A small motor stands upright in a slot of a steel plate and drives a belt below it. Design what joins the two. The datum is the motor's axis at its nearest position, with x away from the driven shaft.

- Motor: 36 mm across, 105 g, face flush with the plate's underside; two M3 threads, 6 mm deep, at y = ±12.5; 4 mm shaft pointing down.
- Plate: slot 40 mm wide, M3 threads from below at y = ±26.
- The motor must shift 2 mm in +x to stretch the belt, and never in -x beyond fitting play: a rotating weight passes 1.5 mm from its side.
- A pulley hub 12 mm across begins 2.5 mm below the plate.
- Belt pull: under 5 N.
- A hex key reaches the plate's screws from below.
- 2,000 a year.

With a pull under 5 N, a flat strip across the slot is enough. It is laser-cut from galvanised sheet of 1.52 mm, which leaves about 1 mm above the pulley's hub. No bends means no tool and a flat seat for the motor.

The strip is 20 x 62 mm with 6 mm corners. A 10 mm hole passes the shaft, and two 3.4 mm holes take the motor's screws.

The two outer holes are slots, 3.4 mm wide and 2 mm longer than that. They run from y = ±26 towards the driven shaft only, so the bracket can move outward but not inward. Their ends act as the stop that protects the rotating weight: even with 0.2 mm of play at the plate's screws and again at the motor's, 1.1 mm remains. The fitter needs no gauge.

The part in CadQuery (millimetres):

```python
"""Motor bracket."""

import cadquery as cq

SHEET_T = 1.52
MOTOR_HOLES = 25
BRACKET_HOLES = 52
TAKE_UP = 2


def pair(x, y, span, along):
    return [(x + s * span / 2, y) if along == "x" else (x, y + s * span / 2) for s in (-1, 1)]


result = (
    cq.Workplane("XY")
    .box(20, BRACKET_HOLES + 10, SHEET_T, centered=(True, True, False))
    .edges("|Z")
    .fillet(6)
    .faces(">Z")
    .workplane(origin=(0, 0, 0))
    .hole(2 * 5)
    .pushPoints(pair(0, 0, MOTOR_HOLES, "y"))
    .hole(2 * 1.7)
    .pushPoints(pair(-TAKE_UP / 2, 0, BRACKET_HOLES, "y"))
    .slot2D(TAKE_UP + 3.4, 3.4)  # sets the belt's stretch; its end keeps the motor off the counterweight
    .cutThruAll()
)
```
